A four-pole, 60 Hz induction motor for a pump needs the conducting cage of its rotor, joined through the laminated core. The core is 100 mm long and 94.3 mm across when finished; its 28 closed slots run from 29.8 to 46.2 mm from the axis, are 4.8 mm wide outside and 2.4 mm inside, and twist by 10 degrees over the length. The rotor must pass through a 95 mm stator bore, clear a 36 mm shaft collar and keep within 37 mm beyond each end of the core. At 8.1 N m it may not drop below 1,672 rpm, or the pump misses its head. The cage should also stir the air round the winding's ends and offer metal for balancing. Our light-metal foundry runs a single general-purpose alloy; we make 3,000 motors a year.

Die-casting the cage straight into the core fills the closed, twisted slots, into which no straight bar could be pushed. The foundry's one alloy makes it A380. That conducts less well than pure aluminium, so the rotor slips more: I estimate 1,690 rpm at full load, only 18 above the 1,672 allowed and still to be tested.

A ring at each end joins the 28 bars. With four poles it carries 1 / (2 × sin(360° / 28)) = 2.25 times a bar's current. Its section, 18.6 mm high and 7 mm thick, is about 127 mm² against a bar's 58 mm², or 2.2 times, so ring and bars are loaded alike. It spans radii from 28 to 46.6 mm, which covers the slots and stays inside the core's outline.

Seven fins on each ring, 12 mm high, stir the air and can be trimmed for balance. They bring the cage to 19 mm beyond the core. Rings and fins taper by about 3 degrees to leave the die.

The part in FreeCAD (millimetres):

```python
"""Rotor cage. Bars and end rings, die-cast into the rotor core."""

import math
import FreeCAD as App
import Part
from FreeCAD import Vector

CORE_LONG = 100
SLOTS = 36
SLOT_PITCH = 360 / SLOTS
BARS, BAR_OUTER, BAR_INNER = 28, (43.8, 2.4), (31, 1.2)  # centre and radius of a bar's two ends
SKEW = SLOT_PITCH  # the bars twist by one stator slot
END_RING_R, END_RING_THICK, END_RING_DRAFT = (28, 46.6), 7, 3.5
ROTOR_FINS, ROTOR_FIN, ROTOR_FIN_HIGH = 7, (13, 3.8, 1.2), 12  # long, thick, corner

ORIGIN, Z = Vector(0, 0, 0), Vector(0, 0, 1)


def rise(run, angle):
    return run * math.tan(math.radians(angle))


def rotor_bars():
    """What fills the rotor's closed, skewed slots."""
    (far, large), (near, small) = BAR_OUTER, BAR_INNER
    flank = math.degrees(math.asin((large - small) / (far - near)))
    head = Part.makeCircle(large, Vector(far, 0, 0), Z, -90 - flank, 90 + flank)
    foot = Part.makeCircle(small, Vector(near, 0, 0), Z, 90 + flank, 270 - flank)
    slot = Part.Wire([
        head,
        Part.makeLine(head.Vertexes[-1].Point, foot.Vertexes[0].Point),
        foot,
        Part.makeLine(foot.Vertexes[-1].Point, head.Vertexes[0].Point),
    ])

    # a straight spine, with a helix to turn the slot around the axis
    spine = Part.Wire([Part.makeLine(ORIGIN, Vector(0, 0, CORE_LONG))])
    helix = Part.makeHelix(CORE_LONG * 360 / SKEW, CORE_LONG, far)
    sweep = Part.BRepOffsetAPI.MakePipeShell(spine)
    sweep.setAuxiliarySpine(helix, False, 0)
    sweep.add(slot)
    sweep.build()
    sweep.makeSolid()
    bar = sweep.shape().translated(Vector(0, 0, -CORE_LONG / 2))
    return [bar.rotated(ORIGIN, Z, i * 360 / BARS) for i in range(BARS)]


def fin_outline(inset, z):
    """A fin's rounded rectangle at height z, drawn in by inset all round."""
    long, thick, corner = ROTOR_FIN
    x, y = long / 2 - corner, thick / 2 - corner
    centres = [(x, y), (-x, y), (-x, -y), (x, -y)]
    arcs = [
        Part.makeCircle(corner - inset, Vector(u, v, z), Z, 90 * i, 90 * (i + 1))
        for i, (u, v) in enumerate(centres)
    ]
    edges = []
    for arc, following in zip(arcs, arcs[1:] + arcs[:1]):
        edges += [arc, Part.makeLine(arc.Vertexes[-1].Point, following.Vertexes[0].Point)]
    return Part.Wire(edges)


def end_ring():
    """The front one of the rings that short the bars, with the fins that stir the air."""
    (inner, outer), end, draft = END_RING_R, CORE_LONG / 2, rise(END_RING_THICK, END_RING_DRAFT)
    top = end + END_RING_THICK
    base = Vector(0, 0, end)
    ring = Part.makeCone(outer, outer - draft, END_RING_THICK, base)
    ring = ring.cut(Part.makeCone(inner, inner + draft, END_RING_THICK, base))
    ring = ring.makeFillet(1, [e for e in ring.Edges if abs(e.CenterOfMass.z - top) < 1e-6])

    fin = Part.makeLoft(
        [fin_outline(0, top), fin_outline(rise(ROTOR_FIN_HIGH, 3), top + ROTOR_FIN_HIGH)], True, True
    )
    fin.translate(Vector((inner + outer) / 2, 0, 0))
    shorting = ring.multiFuse([fin.rotated(ORIGIN, Z, i * 360 / ROTOR_FINS) for i in range(ROTOR_FINS)])

    # the feet of the fins
    feet = [e for e in shorting.Edges if abs(e.CenterOfMass.z - top) < 1e-6 and e.Length < ROTOR_FIN[0]]
    return shorting.makeFillet(0.8, feet)


front = end_ring()
back = front.mirror(ORIGIN, Z)
cage = front.multiFuse([back] + rotor_bars())

result = cage
Part.show(result)
```
